Design the manifold that joins seven small solenoid valves to one shared air line. The datum is the centre of its underside, with x along the row.

- Valves stand on top at 12 mm pitch, symmetric about x = 0, each with a base 10 by 24 mm.
- Each has two 1.8 mm ports, at y = −3.5 (shared line) and y = +3.5 (its own outlet), sealed by O-rings of 2 mm bore and 1 mm cord.
- Two M2 x 12 screws at y = ±9.5 pass through 8 mm of valve body.
- Each outlet takes an M5 fitting with 6 mm of thread and a 7.5 mm rubber washer, 1 mm thick and squeezed to 0.8 mm, pointing down at y = +3.5.
- The shared line takes the same fitting at both ends, facing outward.
- M3 bolts to the deck lie at (±44.5, 7).

Air runs from light suction to 40 kPa, indoors. There is room for 110 by 32 by 20 mm. We build 20 a year.

Twenty blocks a year do not repay a mould, so I mill this from acetal, which drills and taps cleanly. It measures 96 by 26 by 14 mm.

One 4.2 mm hole runs from end to end at y = −3.5 and mid-height. It is the gallery, and also the tapping size for the M5 fittings at both ends. The valves' supply ports drop 7 mm into it. The outlets are drilled 9.5 mm up from below, where they meet the other row of ports. Between an outlet's thread and the gallery, 2.4 mm of wall remains.

M5 threads run 8 mm deep for 6 mm of screw, so a fitting seats on its washer before its thread ends. At 40 kPa the threads carry little.

O-ring seats are 4.4 mm across and 0.8 mm deep, which squeezes the 1 mm cord by a fifth. The M2 screws reach 4 mm into 6 mm of thread. All holes are reached in four set-ups: underside, top and both ends.

The model, in CadQuery:

```python
"""Valve block. One gallery joins all valves; each has an M5 outlet underneath. The fittings seal on rubber washers, so their threads carry little load"""

from math import radians, tan
import cadquery as cq

BLOCK_L = 96
BLOCK_W = 26
BLOCK_H = 14
BLOCK_R = 2
VALVE_JOBS = ("arms", "fill", "finger 2", "vent", "finger 1", "draw", "finger 3")  # from -x to +x; valves that stay shut to hold air in soft arms and fingers alternate with valves that rest meanwhile
VALVES, VALVE_PITCH = len(VALVE_JOBS), 12
PORT_Y, PORT_D, VALVE_SCREW_Y = 3.5, 1.8, 9.5  # the supply port lies at -y, the outlet at +y
RING_SEAT_D = 4.4
RING_SEAT_DEPTH = 0.8
M5_CORE, M5_THREAD, M5_DEPTH = 4.2, 8, 9.5  # each tap runs more than three pitches past its screw's tip
M2_CORE, M2_THREAD, M2_DEPTH = 1.6, 6, 7.5
M3_CLEAR = 3.4
BLOCK_SCREWS = [(-44.5, 7), (44.5, 7)]
VALVE_XS = [(k - (VALVES - 1) / 2) * VALVE_PITCH for k in range(VALVES)]


def drilled(diameter, depth):
    """The room that a 118 degree drill leaves under z = 0."""
    return (
        cq.Workplane("XZ")
        .polyline([(0, 0), (0, -depth - diameter / 2 / tan(radians(59))), (diameter / 2, -depth), (diameter / 2, 0)])
        .close()
        .revolve(360, (0, 0), (0, 1))
        .val()
    )


GALLERY = (0, -PORT_Y, BLOCK_H / 2)
BLOCK_OUTLETS = [(x, -PORT_Y) for x in VALVE_XS]  # as seen from below, where y is flipped
VALVE_PORTS = [(x, y) for x in VALVE_XS for y in (-PORT_Y, PORT_Y)]
VALVE_SCREWS = [(x, y) for x in VALVE_XS for y in (-VALVE_SCREW_Y, VALVE_SCREW_Y)]

m5_room = drilled(M5_CORE, M5_DEPTH)
m2_room = drilled(M2_CORE, M2_DEPTH)

block = (
    cq.Workplane("XY")
    .box(BLOCK_L, BLOCK_W, BLOCK_H, centered=(True, True, False))
    .edges("|Z")
    .fillet(BLOCK_R)
    .faces(">Z")
    .workplane(origin=(0, 0, 0))
    .pushPoints(BLOCK_SCREWS)
    .hole(M3_CLEAR)
)

block = (
    block.faces("<X")
    .workplane(origin=GALLERY)
    .cboreHole(M5_CORE, 5, M5_THREAD)
    .faces(">X")
    .workplane(origin=GALLERY)
    .hole(5, M5_THREAD)
)

block = (
    block.faces("<Z")
    .workplane(origin=(0, 0, 0))
    .pushPoints(BLOCK_OUTLETS)
    .cutEach(lambda loc: m5_room.moved(loc), True)
    .pushPoints(BLOCK_OUTLETS)
    .hole(5, M5_THREAD)
)

block = (
    block.faces(">Z")
    .workplane(origin=(0, 0, 0))
    .pushPoints(VALVE_PORTS)
    .cboreHole(PORT_D, RING_SEAT_D, RING_SEAT_DEPTH, BLOCK_H / 2)
    .pushPoints(VALVE_SCREWS)
    .cutEach(lambda loc: m2_room.moved(loc), True)
    .pushPoints(VALVE_SCREWS)
    .hole(2, M2_THREAD)
)

result = block
```
